This part joins the left handle tube of a bolt cutter to the linkage that drives the jaws. With the jaws shut, and measured from the centre bolt that joins both handles, the left jaw's tail bolt is 24.55 mm left and 7 mm ahead. Both bolts have 7.9 mm shanks and carry up to about 8.2 kN. The jaw's tail is 8 mm thick with an eye of 8.2 mm radius. At the centre bolt, this part enters an 8.2 mm slot in the right head, whose cheeks reach about 9 mm round the bolt and swing through 110 degrees. The tube's mouth is 27.8 mm left and 50 mm behind, pointing 11 degrees outward, with a round-ended bore of 19 × 12 mm, flared by 1 mm a side over the first 2 mm to clear a radius at the shank's root. A hand pushes with 640 N, 273 mm behind the mouth. About 6 degrees after the jaws meet, this part must stop against the right head, whose flank passes 2 mm right and 36 mm behind the centre bolt. We build 50,000 a year.

Eye, tongue, stop and shank lie in one plane at odd angles, which suits a drop forging. I use 42CrMo4, hardened to 38 HRC and painted.

The head is 17 mm thick at the fork. An 8.2 mm disc cutter, 63 mm in diameter, saws the slot for the jaw's tail, so the slot's floor is an arc 10 mm from the bolt. At the centre bolt both faces are milled away to leave an 8 mm tongue. The tail bolt's washer gets a 15 mm spot face.

The shank fills the tube's bore for 41 mm. At its root it carries 640 × 273 / 501 = 349 MPa, and a 2.5 mm radius eases the corner. Two hollows at the rear take dimples pressed into the tube.

A lug on the inner side forms the stop. Sunk panels thin the web to 10 mm where full thickness is not needed.

The part in CadQuery (millimetres):

```python
"""Left head."""

import math

import cadquery as cq

LINK_D = 8
PIN_PLAY = 0.1
SIDE_PLAY = 0.2  # in forks and under washers
SLACK = cq.Vector(PIN_PLAY / 2, 0)
TAIL = cq.Vector(24.5, -74)
TAIL_PIN = TAIL + SLACK
TOGGLE = 7  # centre bolt behind the line of the tail bolts
LEFT_EYE = cq.Vector(-TAIL_PIN.x, TOGGLE)
DRAFT, FORGED_R = 6, 1.5
JAW_T = 8
HEAD_T, WEB_T = 17, 10
FORK_W = JAW_T + SIDE_PLAY  # cut from the solid, both cheeks by one cutter in one set-up
SPOT_D, SPOT_DEPTH = 15, 1  # the washers' seats, which size the forged eyes to the bolts' shoulders
PANEL_SLOPE, PANEL_R = 30, 2
LEFT_BORES = [SLACK, LEFT_EYE - SLACK]
LEFT_OUTLINE = [(-38.7, -47.4, 3), (-17, -51.6, 3), (0.8, -40.5, 3), (-4.5, -30.5, 3), (-17.7, -29.3, 7.5), (-18.3, -15, 13),
                (-9, -7, 4), (6.2, -11.6, 9), (14, 14, 9), (-9, 7, 6), (-13.5, 8, 4), (-30, 21, 8), (-41, -26, 70)]
LEFT_PANEL = [(-29.3, -41.5, 3), (-15, -44, 4), (-12, -60, 2), (20, -60, 2), (20, 20, 2), (-10.5, 20, 2), (-10.5, -5.5, 5), (-31.5, -22, 12)]
TONGUE_ROOT, TONGUE_W, TONGUE_R = -12.5, 28, 2
DISC_D, FORK_DEPTH, FORK_WAY = 63, 10, math.radians(155)  # the left fork's floor is the arc of a disc cutter
LEFT_FORK = LEFT_EYE + cq.Vector(math.cos(FORK_WAY), math.sin(FORK_WAY)) * (DISC_D / 2 - FORK_DEPTH)
TUBE_AT = cq.Vector(27.8, -50)
SPLAY = 11
OVAL_WALL = 2.2
SHANK_W, SHANK_T, SHANK_L, NOSE_R, ROOT_R = 19, 12, 41, 5.5, 2.5
DIMPLE_YS, DIMPLE_R, DIMPLE_DEPTH = (-13, -27), 4, 1.5
DIMPLE_Z = SHANK_T / 2 + OVAL_WALL + DIMPLE_R - DIMPLE_DEPTH
LEFT_SOCKET = cq.Location((-TUBE_AT.x, TUBE_AT.y, 0), (0, 0, 1), -SPLAY)


def outline(corners):
    """A closed outline from corners (x, y, radius)."""
    points = [cq.Vector(x, y) for x, y, _ in corners]
    arcs = []
    for i, (_, _, r) in enumerate(corners):
        corner = points[i]
        back = (points[i - 1] - corner).normalized()
        ahead = (points[(i + 1) % len(points)] - corner).normalized()
        half = back.getAngle(ahead) / 2
        reach = r / math.tan(half)
        middle = corner + (back + ahead).normalized() * (r / math.sin(half) - r)
        arcs.append((corner + back * reach, middle, corner + ahead * reach))

    path = cq.Workplane("XY").moveTo(arcs[-1][2].x, arcs[-1][2].y)
    for start, middle, end in arcs:
        path = path.lineTo(start.x, start.y).threePointArc((middle.x, middle.y), (end.x, end.y))
    return path.close()


def link_bore():
    """A bolt's bore through a head, with the seat of its washer."""
    seat = cq.Workplane("XY", origin=(0, 0, HEAD_T / 2 - SPOT_DEPTH)).circle(SPOT_D / 2).extrude(HEAD_T)
    return cq.Workplane("XY").circle(LINK_D / 2).extrude(HEAD_T, both=True).union(seat)


def left_forging():
    recess = (
        outline(LEFT_PANEL)
        .extrude(HEAD_T / 4, taper=-PANEL_SLOPE)
        .faces("<Z").edges().fillet(PANEL_R)
        .translate((0, 0, WEB_T / 2))
    )
    # upper half of the shank, above the parting plane
    shank = (
        cq.Workplane("XZ", origin=(0, -SHANK_L, 0))
        .slot2D(SHANK_W, SHANK_T)
        .extrude(-SHANK_L - ROOT_R)
        .faces("<Y").edges().fillet(NOSE_R)
        .intersect(cq.Workplane("XY").box(3 * SHANK_L, 3 * SHANK_L, HEAD_T, centered=(True, True, False)))
    )
    forging = (
        outline(LEFT_OUTLINE)
        .extrude(HEAD_T / 2, taper=DRAFT)
        .cut(recess)
        .edges().filter(lambda e: min(v.Z for v in e.Vertices()) > 1).fillet(FORGED_R)
        .union(cq.Workplane(obj=shank.val().moved(LEFT_SOCKET)))
    )
    # the shank's root, where it meets the wall of the head
    forging = (
        forging
        .edges(cq.selectors.BoxSelector((-40, -53, 0.1), (-18.5, -45.5, SHANK_T / 2 + 0.5)))
        .filter(lambda e: e.BoundingBox().zmax < SHANK_T / 2 + 0.5)
        .fillet(ROOT_R)
        .mirror("XY", union=True)
    )
    dimples = (
        cq.Workplane(cq.Plane(LEFT_SOCKET))
        .workplane(offset=-DIMPLE_Z)
        .pushPoints([(0, y) for y in DIMPLE_YS])
        .sphere(DIMPLE_R + OVAL_WALL, direct=cq.Vector(0, 1, 0))
    )
    return forging.cut(dimples)


fork = cq.Workplane("XY").circle(DISC_D / 2).extrude(FORK_W / 2, both=True).translate(LEFT_FORK)
tongue = (
    cq.Workplane("XY")
    .box(TONGUE_W, TONGUE_W, HEAD_T, centered=(False, True, False))
    .edges("|Y").fillet(TONGUE_R)
    .translate((TONGUE_ROOT, 0, JAW_T / 2))
)

head = left_forging().cut(fork).cut(tongue).cut(tongue.mirror("XY"))
for at in LEFT_BORES:
    head = head.cut(link_bore().translate(at))

result = head
```
